Each soft finger is a fabric tube full of rubber under air, and this part closes its root end. Air at 200 kPa acts on 175 mm², so it must pass 35 N into the fabric.

Datum: the finger's root-face centre, z to the tip, y palmward. Inside, the fabric has a round back of R8.35, 30° flanks and a flat at y 4.8. Your part rests at z 7 on the shoulders of four rubber guide legs, 3.8 mm wide behind it and 3 mm square from there on, at (±3.35, −4.65) turned 45° and (±5.85, 0.35), and holds them while silicone is poured round everything. They go in from the side.

A 2.5 mm air tube comes from behind and ends at z 7. The silicone round its mouth must not swell away from it. Optical parts fill z 0 to 1. Three 1.1 mm pins of another print, on 2 mm posts that end at z 7, are glued in at (0, −6.5) and (±3.3, 2.9).

25 a year.

Notches, hub and stepped bore in one small piece, 25 times a year, suit resin printing. The print is baked and primed, because silicone doesn't cure on raw resin.

The plate is 3 mm thick and fills the sleeve with a 0.05 mm glue line. About 100 mm² of rim is left to bond, so the 35 N give only 0.35 MPa. The four notches are 2.7 mm wide, pinch the guides and open to the rim.

Behind the plate a hub reaches back to z 1, 5.6 mm outside and 4 inside. It leaves 0.75 mm round the tube for a silicone lining that can't grow outward, so the air presses it onto the tube. A 1 mm lip at the hub's foot, bored 2.6 mm, backs the lining, and the front edge is rounded R0.5.

Three 1.5 mm holes let the silicone key through. The pin holes are 1.6 mm: 0.5 of play takes up the scatter of two prints, and epoxy fills it.

The part in CadQuery (millimetres):

```python
"""Root plate. Its rear face is on z = 0 here, which is z 7 in the finger; x and y are the finger's. Glued in the fabric tube. It takes the air's thrust, 35 N at the relief valve, off the root and into the fabric, and spaces the waveguides in the mould.
Its gland keeps the silicone round the tube's mouth from swelling, so that the air presses it onto the tube."""

import math
import cadquery as cq

DIGIT_D = 18
DIGIT_R = DIGIT_D / 2
FABRIC_T = 0.5
BAND_SUNK = 0.15  # the fabric's round back lies this far within the finger's radius
SLEEVE_R = DIGIT_R - BAND_SUNK
SPINE_W, SPINE_Y = 4.5, 5.8  # the fabric's flat strip on the palm side: its width from fold to fold, and its outer face
LAP_GAP = 0.04  # the fabric's end laps behind the strip, with this gap between the two
LAP_DROP = FABRIC_T + LAP_GAP
SLEEVE_SLOPE = 30  # of the flanks, which pass between the middle and the bottom waveguide
SLEEVE_FOLD_R = 0.75  # inside
GUIDES = {"top": (3.35, -4.65, 45), "middle": (5.85, 0.35, 0), "bottom": (6.5, 6.4, 0)}
END_L = 6
GRIPPED_W = 2.7  # the notches pinch the 3 mm waveguides, and hold them in the mould
BULKHEAD_T = 3
BULKHEAD_PLAY = 0.05
KEY_D = 1.5
ROOT_KEYS = ((0, -4.1), (6.1, -2.7), (-6.1, -2.7))  # holes through which the silicone keys
GLAND_D, GLAND_BORE, GLAND_LIP, GLAND_FLARE = 5.6, 4, 1, 0.5  # the root plate's hub, which the silicone lines; the lip at its foot backs the lining
POSTS = ((0, -6.5), (3.3, 2.9), (-3.3, 2.9))
PIN_HOLE = 1.6
FINE_LEAD_IN = 0.3
TUBE_D = 2.5
TUBE_PLAY = 0.1  # round the tube, in the hub's lip


def sleeve_side(inset=0.0, drop=0.0):
    """One side of the sleeve, so far under its outer face: from the round back to the flank, and up this to a flat that lies drop behind the strip."""
    slope, r = math.radians(SLEEVE_SLOPE), SLEEVE_R - inset
    x, y = SPINE_W / 2 + (SLEEVE_FOLD_R + FABRIC_T - inset) * math.tan(slope / 2), SPINE_Y - inset
    return [(r, 0), (r, y - (r - x) * math.tan(slope)), (x + drop / math.tan(slope), y - drop)]


def mirrored(points):
    return [(-x, y) for x, y in reversed(points)]


def sleeve_filling(inset, drop, thickness):
    """A plate with the sleeve's section, so far under its outer face."""
    side = sleeve_side(inset, drop)
    r = SLEEVE_R - inset
    return (
        cq.Workplane("XY")
        .moveTo(-r, 0)
        .threePointArc((0, -r), (r, 0))
        .polyline(side[1:] + mirrored(side)[:-1], includeCurrent=True)
        .close()
        .extrude(thickness)
        .edges("|Z")
        .filter(lambda e: e.Center().y > 0.5)
        .fillet(SLEEVE_FOLD_R + FABRIC_T - inset)
    )


def root_blank(play, drop):
    """A plate that fills the sleeve, with the gland behind it."""
    gland = cq.Workplane("XY").circle(GLAND_D / 2).extrude(-END_L)
    return (
        sleeve_filling(FABRIC_T + play, drop, BULKHEAD_T)
        .union(gland)
        .faces(">Z")
        .workplane(origin=(0, 0, BULKHEAD_T))
        .cboreHole(TUBE_D + TUBE_PLAY, GLAND_BORE, BULKHEAD_T + END_L - GLAND_LIP)
        .faces(">Z")
        .edges(cq.selectors.NearestToPointSelector((0, 0, BULKHEAD_T)))
        .fillet(GLAND_FLARE)
        .faces("<Z")
        .edges(cq.selectors.RadiusNthSelector(0))
        .chamfer(FINE_LEAD_IN)
        .faces(">Z")
        .workplane(origin=(0, 0, BULKHEAD_T))
        .pushPoints(ROOT_KEYS)
        .hole(KEY_D)
    )


def leg_notches():
    """For the legs of the top and the middle waveguide, open to the rim."""
    x, y, turn = GUIDES["top"]
    top = (
        cq.Workplane("XY")
        .transformed(offset=(x, y, 0), rotate=(0, 0, turn))
        .center(0, -GRIPPED_W / 2)
        .rect(GRIPPED_W, 2 * GRIPPED_W)
        .extrude(BULKHEAD_T)
    )
    x, y, _ = GUIDES["middle"]
    middle = (
        cq.Workplane("XY")
        .center(x + GRIPPED_W / 2, y)
        .rect(2 * GRIPPED_W, GRIPPED_W)
        .extrude(BULKHEAD_T)
    )
    notches = top.union(middle)
    return notches.union(notches.mirror("YZ"))


result = (
    root_blank(BULKHEAD_PLAY, LAP_DROP)
    .cut(leg_notches())
    .faces(">Z")
    .workplane(origin=(0, 0, BULKHEAD_T))
    .pushPoints(POSTS)
    .hole(PIN_HOLE)
)
```
